- Iron body of a 24 V holding brake: its coil pulls a flat armature, 148 mm across, over a 0.25 mm gap against springs.
- Datum: pole face, on the axis; the motor's top is at 90°.
- Coil: 86.4 inside, 117.6 outside, 24.5 long, 575 ampere-turns at worst; two 1.5 mm leads leave at the top, 21.5 behind the face.
- Twelve springs, 9 mm across and 18.25 long when fitted, press the armature with 1,270 N in all.
- Three M6 screws with 10 mm posts at R66.5: 102°, 222°, 342°.
- The rear face, up to 35 mm back, sits on a housing floor with a 61.94 mm pilot. Five M6 at R63, from 36° every 72°; a 4 mm dowel at R63, 276°.
- The housing narrows from 153 mm, 11 ahead of the floor, to 141 at it.
- Torque 65 N·m. 10,000 a year.

Flux has to pass easily and fade when the current stops, so the body is low-carbon S235. Nearly every surface is round, so it is turned from bar. Notch, pockets and threads are milled; the pole face is ground and the body blackened.

The coil pocket runs from 86 to 118 mm and is 25 mm deep. That leaves a 12 mm inner pole, a 15 mm outer pole and an 8 mm back in a body 33 mm long. With these areas, 575 ampere-turns pull roughly 1.4 kN over 0.5 mm if the iron's own share is neglected, so a worn gap should still close.

The springs share the posts' circle: fifteen places at 24°, three for posts and twelve for springs. Each pocket is 9.5 mm wide and 18 mm deep, with 2.75 mm of iron on either side. The lead notch falls midway between two places. At the rear, a bevel 4.5 mm deep and 9 mm long follows the narrowing housing.

CAD program (build123d, mm):

```python
"""Brake magnet."""

from functools import cache
from math import cos, radians, sin, tan
from build123d import *

LEAD_IN = 0.5
PITCH = {2: 0.4, 3: 0.5, 4: 0.7, 6: 1, 10: 1.5, 12: 1.75}
TAP_DRILL = {2: 1.6, 3: 2.5, 4: 3.3, 6: 5, 10: 8.5, 12: 10.2}
DRILL_POINT = 140
DOWEL_SEAT = 8.5
DOWEL_REAM = 3.98
BRAKE_SCREW_R, BRAKE_SCREW_ANGLE, BRAKE_SCREW_COUNT = 63, 36, 5
HUB_D = 62
BRAKE_D = 148
BRAKE_L = 33
BRAKE_BEVEL = (4.5, 9)
COIL_POCKET = (43, 59)
COIL_POCKET_DEPTH = 25
BRAKE_R, BRAKE_ANGLE, BRAKE_PLACES, SPACER_COUNT = 66.5, 102, 15, 3  # the places without a spacer take a spring
LEAD_NOTCH = (8.6, 23)
BRAKE_DOWEL_ANGLE = 276
SPRING_POCKET = (9.5, 18)


def polar(r, angle):
    return (r * cos(radians(angle)), r * sin(radians(angle)))


BRAKE_ANGLES = [BRAKE_ANGLE + 360 / BRAKE_PLACES * k for k in range(BRAKE_PLACES)]
SPACER_ANGLES = BRAKE_ANGLES[::BRAKE_PLACES // SPACER_COUNT]
SPACERS = [polar(BRAKE_R, a) for a in SPACER_ANGLES]
SPRINGS = [polar(BRAKE_R, a) for a in BRAKE_ANGLES if a not in SPACER_ANGLES]
BRAKE_SCREWS = [polar(BRAKE_SCREW_R, BRAKE_SCREW_ANGLE + 360 / BRAKE_SCREW_COUNT * k) for k in range(BRAKE_SCREW_COUNT)]
BRAKE_DOWEL = polar(BRAKE_SCREW_R, BRAKE_DOWEL_ANGLE)
SPACER_TAP = (6, 11)
BRAKE_TAP = (6, 8.5)


def half_section(points):
    """A closed (radius, z) outline, to be revolved about Z."""
    with BuildSketch(Plane.XZ) as section:
        Polygon(*points, align=None)
    return section.sketch


def drill_depth(d, depth):
    return depth + 1.6 * PITCH[d]


@cache
def drilled_hole(d, depth):
    """A blind hole with the drill's point, from z = 0 downward."""
    with BuildPart() as hole:
        revolve(half_section([(0, 0), (d / 2, 0), (d / 2, -depth), (0, -depth - d / 2 / tan(radians(DRILL_POINT / 2)))]), Axis.Z)
    return hole.part


@cache
def tapped_hole(d, depth):
    with BuildPart() as hole:
        add(drilled_hole(TAP_DRILL[d], drill_depth(d, depth)))
        Cylinder(d / 2, depth, align=(Align.CENTER, Align.CENTER, Align.MAX))
    return hole.part


def from_rear(points, z):
    return Locations(*[Pos(x, y, z) for x, y in points])


def from_front(points, z):
    return Locations(*[Pos(x, y, z) * Rot(180, 0, 0) for x, y in points])


UP = (Align.CENTER, Align.CENTER, Align.MIN)


def step_up(r, z):
    return [(r - LEAD_IN, z), (r, z + LEAD_IN)]


bore, r = HUB_D / 2, BRAKE_D / 2
with BuildPart() as magnet:
    revolve(half_section([(bore + LEAD_IN, 0), (COIL_POCKET[0], 0), (COIL_POCKET[0], COIL_POCKET_DEPTH), (COIL_POCKET[1], COIL_POCKET_DEPTH), (COIL_POCKET[1], 0),
                          *step_up(r, 0), (r, BRAKE_L - BRAKE_BEVEL[1]), (r - BRAKE_BEVEL[0], BRAKE_L),
                          (bore + LEAD_IN, BRAKE_L), (bore, BRAKE_L - LEAD_IN), (bore, LEAD_IN)]), Axis.Z)
    with Locations((0, BRAKE_R, 0)):
        Box(LEAD_NOTCH[0], r - COIL_POCKET[1] + 4, LEAD_NOTCH[1], align=UP, mode=Mode.SUBTRACT)
    with from_front(SPRINGS, 0):
        Hole(SPRING_POCKET[0] / 2, SPRING_POCKET[1])
    with from_front(SPACERS, 0):
        add(tapped_hole(*SPACER_TAP), mode=Mode.SUBTRACT)
    with from_rear(BRAKE_SCREWS, BRAKE_L):
        add(tapped_hole(*BRAKE_TAP), mode=Mode.SUBTRACT)
    with from_rear([BRAKE_DOWEL], BRAKE_L):
        add(drilled_hole(DOWEL_REAM, DOWEL_SEAT), mode=Mode.SUBTRACT)

result = magnet.part
```
